- Carries a welding robot's wrist, both wrist motors and the torch hose; it rolls ±150° about its length. Its weight loads elbow and shoulder.
- Datum: wrist centre; x toward the elbow, y along the wrist pivot, z up.
- Roll reducer's output at x = 370: pilot 96, eight M5 on 68, a 5 mm dowel. Its 126 mm case begins at x = 387.
- A hose tube, 56 mm outside, bolts through the same screws.
- Wrist: 114 mm wide, swings within 100 mm behind the pivot. On each side a 60 mm spigot, eight M3 on 70.
- Two 40 mm motors, each 122 mm long, shafts along y and opposite ways. Belts fix them 259.5 and 315 mm from the pivot.
- The motors' plugs hang to z = 33.5, in a bay cover 120 mm long and 100 mm wide. Three M4 hold it at z = 37, and it reaches down to z = 3.
- A hollow cover closes each side, with ten M4; the pulleys stand 2.7 mm into it.
- A 4 mm key sets roll and bend to zero, in notches shared by skirt and elbow, and by fork and wrist.
- A 25 mm hose and 18 mm of cables pass along the axis.
- Roll torque 30 N m, peak 48; tool 8 kg. 300 a year.

Hose and motors want the same space, so the forearm arches. The motors lie across it at z = 65, their undersides at z = 45, and the roof of the hose passage below them is at z = 37. The bay cover hangs from that roof to z = 3, and the hose runs below it. At z = 65 the belts put the motors at x = 251 and 308, which leaves 17 mm between them.

It is A356 for weight, sand cast on its side round one core. In front it becomes a fork with a 124 mm gap, 5 mm clear of the wrist on each side and 2 mm at the pivots. The beams are open boxes: a 5 mm inner wall, thickened to 9 mm at the pivot, and a 7 mm rim, with the belt between them. The walls of these boxes are 29 mm deep in the casting, and without draft the pattern would tear the sand. So they have 1°, which thickens rim and bosses by 0.5 mm at the floor.

Both 60 mm pivot seats are bored in one pass, because the wrist turns in both. A skirt of 132 mm bore covers the roll reducer's case with 3 mm to spare all round, and keeps spatter off the joint.

The part in CadQuery (millimetres):

```python
"""Forearm."""

import math
import cadquery as cq

STOCK = 2  # on machined faces of castings
LEAD = 0.8  # lead-in of bores and spigots
PRESS = 0.03
PITCHES = {2: 0.4, 3: 0.5, 4: 0.7, 5: 0.8, 6: 1, 8: 1.25, 10: 1.5, 12: 1.75, 16: 1.5}
TAP_DRILL = {3: 2.5, 4: 3.3, 5: 4.2, 6: 5, 8: 6.8, 12: 10.2, 16: 14.5}
CLEAR = {2: 2.4, 3: 3.4, 4: 4.5, 5: 5.5, 6: 6.6, 8: 9, 10: 11, 12: 13.5}
CARRIER_SCREWS = 8
THREAD = {3: 8, 4: 10, 5: 12, 6: 12, 8: 16, 12: 22}  # depth of a blind thread where none is given
ROLL_UNIT = dict(output=96, out_pcd=68)
DOWEL = (5, 16)
HOSE_SEAT = 56
FORK_R = 54
FORK_GAP = 62
FORK_FLOOR = 67
FORK_RIM = 94
FORK_SIDE = [((235, 97), 200), ((348, 97), 40), ((370, 62), 40), ((370, -12), 24), ((316, -12), 60), ((256, 11), 90)]  # corners and radii
RIM_W, FORK_BOSS = 7, 12
SLOT_X = (135, 217)  # where the slot begins to close, and its end
FORK_SCREWS = [(-45, -14), (24, 52), (121, 69), (202, 84), (279, 90), (363, 38), (344, -5), (240, 13), (113, -18), (20, -43)]
NECK = ((322, 47), (378, 79), 395)  # x and radius of the cone; end of the skirt
NECK_FACE, NECK_T, SKIRT_D, PASSAGE_R, PASSAGE_TOP = 370, 10, 132, 42, 37
BAY = (227, 334, 42, 88, 58)  # motor bay: x, x, z, z, half width
BAY_HATCH, BAY_RECESS, RECESS_STEP = (232, 322, 45), (194, 336, 53), (320, -6)  # under the motors' plugs: x, x, half width; x and z of the recess's rear end
BAY_SCREWS = [(222, 42), (222, -42), (280, 0)]
PIVOT_IN, PIVOT_OUT = 59, 68  # machined faces of each beam
WRIST_MOTOR_Z, MOTOR_PLATE, MOTOR_PLATE_SLOTS, MOTOR_PLATE_THREAD, MOTOR_WINDOW = 65, (74, 42, 4), 60, 7.5, 48
BELT_PITCH = 3
BEND_BELT = (200, 30, 24)
TWIST_BELT = (237, 24, 30)
WRIST_UNIT = dict(od=78, pcd=70, screws=8, body=60)
BACKWARD = cq.Plane((0, 0, 0), (0, 1, 0), (1, 0, 0))  # z along +x
KEY = 4
ZERO = dict(
    skirt=(cq.Plane((NECK[2], 0, 0), (0, 1, 0), (1, 0, 0)), 62, 84, KEY),
    fork=(cq.Plane((-FORK_R, 0, 0), (0, 1, 0), (-1, 0, 0)), 66, 58, KEY))


def on_side(side, x, z, y=0):
    """A place on the near (-1) or far (1) beam, with z pointing outward."""
    return cq.Plane((x, side * y, z), (1, 0, 0), (0, side, 0))


def rod(place, d, z0, z1, points=((0, 0),)):
    """A cylinder from z0 to z1 at each point of the place."""
    return cq.Workplane(place).workplane(offset=z0).pushPoints(list(points)).circle(d / 2).extrude(z1 - z0)


def block(x0, x1, y0, y1, z0, z1):
    middle = ((x0 + x1) / 2, (y0 + y1) / 2, (z0 + z1) / 2)
    return cq.Workplane("XY", origin=middle).box(abs(x1 - x0), abs(y1 - y0), abs(z1 - z0))


def turned(place, *points):
    """(radius, z) points, revolved about the z of the place."""
    solid = cq.Workplane("XZ").polyline(points).close().revolve(360, (0, 0, 0), (0, 1, 0))
    return solid.val().moved(cq.Location(place))


def tapped(places, d, depth=None):
    """Blind threads, down from each place, with their tap drill running on."""
    depth = depth or THREAD[d]
    r, end = TAP_DRILL[d] / 2, -depth - 2 * PITCHES[d]
    points = (0, 0), (d / 2, 0), (d / 2, -depth), (r, -depth), (r, end), (0, end - 0.36 * r)
    return cq.Compound.makeCompound([turned(place, *points) for place in places])


def seat(place, d, z0, z1):
    """A bore from its mouth at z0 to z1, with a lead-in."""
    r, way = d / 2, math.copysign(LEAD, z1 - z0)
    return turned(place, (0, z0), (r + LEAD, z0), (r, z0 + way), (r, z1), (0, z1))


def zero_notch(place, r0, r1, width):
    notch = (
        cq.Workplane(place).workplane(offset=-width)
        .center((r0 + r1) / 2, 0).rect(abs(r1 - r0), width).extrude(width + 1)
    )
    return notch.union(rod(place, width, -width, 1, [(r0, 0)]))


def circle(pcd, count, start=None):
    """Points of a bolt circle; they straddle the axes unless a start is given."""
    start = 180 / count if start is None else start
    return [polar(pcd / 2, start + 360 * k / count) for k in range(count)]


def polar(r, angle):
    return r * math.cos(math.radians(angle)), r * math.sin(math.radians(angle))


def tangent(point, r, side):
    """Where a line from the point touches a circle about the origin."""
    return polar(r, math.degrees(math.atan2(point[1], point[0]) + side * math.acos(r / math.hypot(*point))))


def nearest(shapes, point):
    return min(shapes, key=lambda s: (s.Center() - cq.Vector(*point)).Length)


FOREARM_SCREWS = circle(ROLL_UNIT["out_pcd"], CARRIER_SCREWS)


def belt_centres(teeth, n1, n2):
    """Distance between the pulleys of an endless belt."""
    free = BELT_PITCH * (teeth - (n1 + n2) / 2)
    return (free + math.sqrt(free ** 2 - 2 * (BELT_PITCH * (n1 - n2) / math.pi) ** 2)) / 4


BEND_MOTOR_X, TWIST_MOTOR_X = (math.sqrt(belt_centres(*belt) ** 2 - WRIST_MOTOR_Z ** 2) for belt in (BEND_BELT, TWIST_BELT))
WRIST_MOTORS = ((BEND_MOTOR_X, -1), (TWIST_MOTOR_X, 1))  # x, and the side that the shaft points to


def fork_side(inset=0):
    """The arched outline of the fork's side, in X and Y."""
    points = [p for p, r in FORK_SIDE]
    top, bottom = tangent(points[0], FORK_R, 1), tangent(points[-1], FORK_R, -1)
    outline = (
        cq.Workplane("XY")
        .polyline([top, *points, bottom])
        .threePointArc((-FORK_R, 0), top)
        .wire().val()
    )
    side = cq.Face.makeFromWires(outline)
    for point, r in FORK_SIDE:
        side = side.fillet2D(r, [nearest(side.Vertices(), point)])
    outline = side.outerWire()
    return outline.offset2D(-inset)[0] if inset else outline


def belt_room_outline(draft=0):
    side = cq.Face.makeFromWires(fork_side(RIM_W + draft))
    bosses = [
        cq.Face.makeFromWires(cq.Wire.makeCircle(FORK_BOSS / 2 + draft, cq.Vector(x, y, 0), cq.Vector(0, 0, 1)))
        for x, y in FORK_SCREWS
    ]
    return side.cut(*bosses).clean().Faces()[0].outerWire()


def forearm_skin():
    (x0, r0), (x1, r1), end = NECK
    reach = FORK_RIM + STOCK
    sections = [
        fork_side(inset).moved(cq.Location(on_side(-1, 0, 0, y)))
        for y, inset in ((-reach, 0), (0, -1.8), (reach, 0))
    ]
    neck = turned(BACKWARD, (0, x0), (r0, x0 + 1), (r1, x1), (r1, end + STOCK), (0, end + STOCK))
    return cq.Workplane(obj=cq.Solid.makeLoft(sections, True)).union(neck)


def forearm_room():
    """The slot for the wrist, the hose passage, the motor bay and the belt rooms."""
    x0, x1, z0, z1, half = BAY
    passage = (
        rod(BACKWARD, 2 * PASSAGE_R, SLOT_X[0], NECK_FACE - NECK_T - STOCK)
        .cut(block(0, x1 + 6, -half, half, PASSAGE_TOP, z1))
        .union(rod(BACKWARD, HOSE_SEAT - 2 * STOCK, x1, NECK_FACE + STOCK))
        .union(rod(BACKWARD, ROLL_UNIT["output"] - 2 * STOCK, NECK_FACE + STOCK, NECK_FACE + 6))
        .union(rod(BACKWARD, SKIRT_D, NECK_FACE + 6, NECK[2] + 4))
    )

    outlines = [
        belt_room_outline(draft).moved(cq.Location(on_side(-1, 0, 0, y)))
        for y, draft in ((FORK_FLOOR, 0.5), (FORK_RIM + STOCK, 0))
    ]  # 1 degree, so that the pattern draws
    belt_room = (
        cq.Workplane(obj=cq.Solid.makeLoft(outlines, True))
        .cut(rod(on_side(-1, 0, 0), WRIST_UNIT["od"] + 2, FORK_FLOOR, PIVOT_OUT + STOCK))
    )

    a, b = SLOT_X[1] - SLOT_X[0], FORK_GAP
    room = (
        cq.Workplane("XY")
        .moveTo(-FORK_R - 10, -b)
        .lineTo(SLOT_X[0], -b)
        .ellipseArc(a, b, -90, 0)
        .ellipseArc(a, b, 0, 90)
        .lineTo(-FORK_R - 10, b)
        .close()
        .extrude(110)
        .mirror("XY", union=True)
    )
    for side in (-1, 1):
        room = room.cut(rod(on_side(side, 0, 0), WRIST_UNIT["od"] + 6, PIVOT_IN - STOCK, FORK_GAP + 1))
    reach = FORK_RIM + STOCK
    room = room.union(rod(on_side(1, 0, 0), WRIST_UNIT["body"] - 2 * STOCK, -reach, FORK_RIM + STOCK))
    room = room.union(passage)

    inside = cq.Solid.extrudeLinear(
        fork_side(RIM_W + 1.5).moved(cq.Location(on_side(1, 0, 0).XZ((0, FORK_RIM, 0)))),
        [], cq.Vector(0, -2 * FORK_RIM, 0))
    root = block(x1 - 27, x1 + 27, -half, half, z1 - 39, z1).edges("|Y and <Z").fillet(6)  # the heavy root is cored out
    bay = block(x0, x1, -half, half, z0, z1).edges("|Y").fillet(3).union(root).intersect(cq.Workplane(obj=inside))
    room = room.union(bay).union(belt_room).union(belt_room.mirror("XZ"))

    for x, side in WRIST_MOTORS:
        pad = block(
            x - MOTOR_PLATE[0] / 2, x + MOTOR_PLATE[0] / 2, side * FORK_FLOOR, side * (PIVOT_OUT + STOCK),
            WRIST_MOTOR_Z - 12, WRIST_MOTOR_Z + 12).edges("|Y").fillet(6)  # pad for the motor plate
        window = block(x - MOTOR_WINDOW / 2, x + MOTOR_WINDOW / 2, 0, side * (PIVOT_OUT + STOCK), z0, z1 - 1)
        room = room.cut(pad).union(window)

    front, rear, wide = BAY_RECESS
    room = room.union(block(front, RECESS_STEP[0], -wide, wide, -FORK_R, PASSAGE_TOP))
    room = room.union(block(front, rear, -wide, wide, RECESS_STEP[1], PASSAGE_TOP))
    front, rear, wide = BAY_HATCH
    room = room.union(block(front, rear, -wide, wide, PASSAGE_TOP, z0).edges("|Z").fillet(4))
    return room.cut(rod("XY", FORK_BOSS, PASSAGE_TOP, z1, [BAY_SCREWS[-1]]))  # a pillar between the motors


forearm = forearm_skin().cut(forearm_room())

for x, side in WRIST_MOTORS:
    pivot = on_side(side, 0, 0)
    plate_screws = [
        on_side(side, x + MOTOR_PLATE_SLOTS / 2, WRIST_MOTOR_Z, PIVOT_OUT),
        on_side(side, x - MOTOR_PLATE_SLOTS / 2, WRIST_MOTOR_Z, PIVOT_OUT),
    ]
    forearm = (
        forearm
        .cut(block(-80, 400, side * FORK_RIM, side * (FORK_RIM + STOCK), -80, 120))
        .cut(rod(pivot, WRIST_UNIT["od"] + 3, PIVOT_OUT, FORK_RIM))
        .cut(rod(pivot, WRIST_UNIT["od"] + 8, PIVOT_IN - STOCK, PIVOT_IN))
        .cut(seat(pivot, WRIST_UNIT["body"], PIVOT_OUT, PIVOT_IN))
        .cut(rod(pivot, 3, PIVOT_IN, PIVOT_OUT, circle(WRIST_UNIT["pcd"], WRIST_UNIT["screws"])))
        .cut(block(
            x - MOTOR_PLATE[0] / 2, x + MOTOR_PLATE[0] / 2, side * PIVOT_OUT, side * (PIVOT_OUT + STOCK),
            WRIST_MOTOR_Z - 14, WRIST_MOTOR_Z + 14))
        .cut(tapped(plate_screws, 4, MOTOR_PLATE_THREAD))
        .cut(tapped([on_side(side, *at, FORK_RIM) for at in FORK_SCREWS], 4))
    )

forearm = (
    forearm
    .cut(rod(BACKWARD, 2 * NECK[1][1] + 2, NECK[2], NECK[2] + 4))
    .cut(seat(BACKWARD, ROLL_UNIT["output"], NECK_FACE + 6, NECK_FACE))
    .cut(rod(BACKWARD, HOSE_SEAT, NECK_FACE - NECK_T - STOCK, NECK_FACE))
    .cut(rod(BACKWARD, 2 * PASSAGE_R - 4, NECK_FACE - NECK_T - STOCK, NECK_FACE - NECK_T))
    .cut(rod(BACKWARD, CLEAR[5], NECK_FACE - NECK_T, NECK_FACE, FOREARM_SCREWS))
    .cut(rod(BACKWARD, DOWEL[0] - PRESS, NECK_FACE - NECK_T, NECK_FACE, [(-ROLL_UNIT["out_pcd"] / 2, 0)]))
    .cut(tapped([cq.Plane((x, y, PASSAGE_TOP), (1, 0, 0), (0, 0, -1)) for x, y in BAY_SCREWS], 4))
    .cut(zero_notch(*ZERO["skirt"]))
    .cut(zero_notch(*ZERO["fork"]))
)

result = forearm
```
